Job: the right arm of a retro toy robot. A child turns it at the shoulder to any angle, and it stays there. Elbow and wrist don't move; the hand should look able to grip.

Take the shoulder axis and the outer face of the body's side as datum. The wall is 1.5 mm thick and has a 3.2 mm bore, split lengthwise between two shells that close round the arm. On the inside the bore widens to 3.95 mm for a depth of 0.7 mm; an O-ring, 3 × 0.6, sits there and gives about 8 N·mm of friction. Inside the body a circuit board begins 3.05 mm from the datum face.

The side of the body is flat where the arm sweeps past. The floor is 17.8 mm below the axis, and a foot below rises 2.4 mm from it. Outward there are 5.15 mm. It should match the silver body. 300,000 a year.

Because the shells close round the shoulder, the arm can be one rigid ABS moulding with a headed peg, and nothing has to snap or be screwed.

The peg is 3 mm, to suit the O-ring. Its head, 4.2 mm across and 1 thick, is wider than the ring's 3.95 seat, so it keeps ring and arm in. It ends 2.6 mm inside, 0.45 short of the board. A 1.2 mm core hole, 5.5 deep, thins the peg.

Outside, a 3.7 mm collar round the peg holds the shoulder drum off the body, and the hand's inner edge lies level with that collar, 0.1 mm off the side.

The drum is 6.6 mm across with eight small rivets. The arm drops to an elbow and runs forward to the hand, an open ring of 5 mm, 7 ahead of the axis and 6.8 below. Its farthest corner swings on 12.6 mm, so it passes 5.2 mm above the floor and clears the foot.

The model, in build123d:

```python
"""Right arm."""

import functools
from math import radians, tan
from build123d import *

WALL = 1.5
DRAFT = 1
EDGE_R = 0.4
PLAY = 0.1  # on each side of a locating face
CHEST_X = 9.65
ARM_X = 12.25
DRUM_D, DRUM_L = 6.6, 4.65
DRUM_BEVEL, DRUM_CROWN = 0.7, 0.05  # the crown is its draft
RIVET_D, RIVET_H, RIVET_R, RIVET_CIRCLE, RIVETS = 0.9, 0.22, 0.12, 2.1, 8
PEG_D = 3
PEG_HEAD = (4.2, 1)
PEG_CORE = (1.2, 5.5)
PEG_COLLAR_D = 3.7  # keeps the hand off the chest
UPPER_ARM = (2.7, 2.8)
ELBOW_DROP, ELBOW_D, ELBOW_W = 5.6, 4.2, 3.6
ELBOW_CAP_D, ELBOW_RIM_W = 2, 2.4
FOREARM, FOREARM_DROP, WRIST_AHEAD = (2.3, 2.4), 5.4, 5.3
HAND_AHEAD, HAND_DROP = 7, 6.8
HAND_D, HAND_BORE, HAND_H, HAND_GAP = 5, 2.6, 3, 1.15
HAND_TURN = 6  # the gap looks a little inward


def outline(points, inset=0.0, radius=0.0):
    with BuildSketch() as sketch:
        Polygon(*points, align=None)
        if inset:
            offset(amount=-inset, kind=Kind.INTERSECTION)
        if radius:
            fillet(sketch.vertices(), radius)
    return sketch.sketch


def symmetric(half, inset=0.0, radius=0.0):
    return outline([*half, *[(-x, y) for x, y in reversed(half)]], inset, radius)


def discs(d, *centres):
    with BuildSketch() as sketch:
        with Locations(*(centres or [(0, 0)])):
            Circle(d / 2)
    return sketch.sketch


def rims(part, d):
    """The round edges of that diameter."""
    return part.edges().filter_by(GeomType.CIRCLE).filter_by(lambda edge: abs(2 * edge.radius - d) < 0.001)


DRUM_IN = -DRUM_L / 2
PEG_HEAD_X = CHEST_X - WALL - PLAY - ARM_X  # face of the peg's head, in the arm's coordinates
PEG_COLLAR_X = CHEST_X + PLAY - ARM_X


def hand_opening():
    with BuildSketch() as sketch:
        with Locations((0, -HAND_AHEAD)):
            Circle(HAND_BORE / 2)
            Rectangle(HAND_GAP, HAND_D / 2 + HAND_GAP / 2, rotation=-HAND_TURN, align=(Align.CENTER, Align.MAX))
    return sketch.sketch


@functools.cache
def make_left_arm():
    """The origin is the middle of the shoulder drum; x is the shoulder's axis."""
    r, out = DRUM_D / 2, DRUM_L / 2
    end = PEG_HEAD_X - PEG_HEAD[1]
    peg = PEG_D / 2
    with BuildPart() as drum:
        core, floor = PEG_CORE[0] / 2, end + PEG_CORE[1]
        section = [(end, core), (floor, core - PEG_CORE[1] * tan(radians(DRAFT))), (floor, 0),
                   (out, 0), (out, r - DRUM_BEVEL), (out - DRUM_BEVEL, r - DRUM_CROWN), (0, r), (DRUM_IN, r - DRUM_CROWN),
                   (DRUM_IN, PEG_COLLAR_D / 2), (PEG_COLLAR_X, PEG_COLLAR_D / 2), (PEG_COLLAR_X, peg),
                   (PEG_HEAD_X, peg), (PEG_HEAD_X, PEG_HEAD[0] / 2), (end, PEG_HEAD[0] / 2)]
        revolve(outline(section), Axis.X)
        fillet(rims(drum, DRUM_D - 2 * DRUM_CROWN), EDGE_R)
        with BuildSketch(Plane.YZ.offset(out)), PolarLocations(RIVET_CIRCLE, RIVETS):
            Circle(RIVET_D / 2)
        extrude(amount=RIVET_H)
        fillet(drum.edges().group_by(Axis.X)[-1], RIVET_R)
    with BuildPart() as elbow:
        revolve(symmetric([(ELBOW_W / 2, 0), (ELBOW_W / 2, ELBOW_CAP_D / 2), (ELBOW_RIM_W / 2, ELBOW_D / 2)]), Axis.X)
        fillet(elbow.edges().filter_by(GeomType.CIRCLE), EDGE_R)
    with BuildPart() as hand:
        extrude(Plane.XY.offset(-HAND_DROP) * discs(HAND_D, (0, -HAND_AHEAD)), HAND_H / 2, both=True)
        fillet(hand.edges().filter_by(GeomType.CIRCLE), EDGE_R / 2)
    with BuildPart() as arm:
        add([drum.part, hand.part])
        with Locations((0, 0, -ELBOW_DROP)):
            add(elbow.part)
        with BuildSketch(Plane.XY.offset(-ELBOW_DROP)):
            RectangleRounded(*UPPER_ARM, EDGE_R)
        extrude(amount=ELBOW_DROP - PEG_D / 2)
        forearm = Vector(0, -WRIST_AHEAD, FOREARM_DROP - HAND_DROP)
        with BuildSketch(Plane((0, 0, -FOREARM_DROP), x_dir=(1, 0, 0), z_dir=forearm)):
            RectangleRounded(*FOREARM, EDGE_R)
        extrude(amount=forearm.length)
        extrude(Plane.XY.offset(-HAND_DROP - HAND_H / 2) * hand_opening(), HAND_H, taper=-2 * DRAFT, mode=Mode.SUBTRACT)
    return arm.part


@functools.cache
def make_right_arm():
    with BuildPart() as arm:
        mirror(make_left_arm(), about=Plane.YZ)
    return arm.part


result = make_right_arm()
```
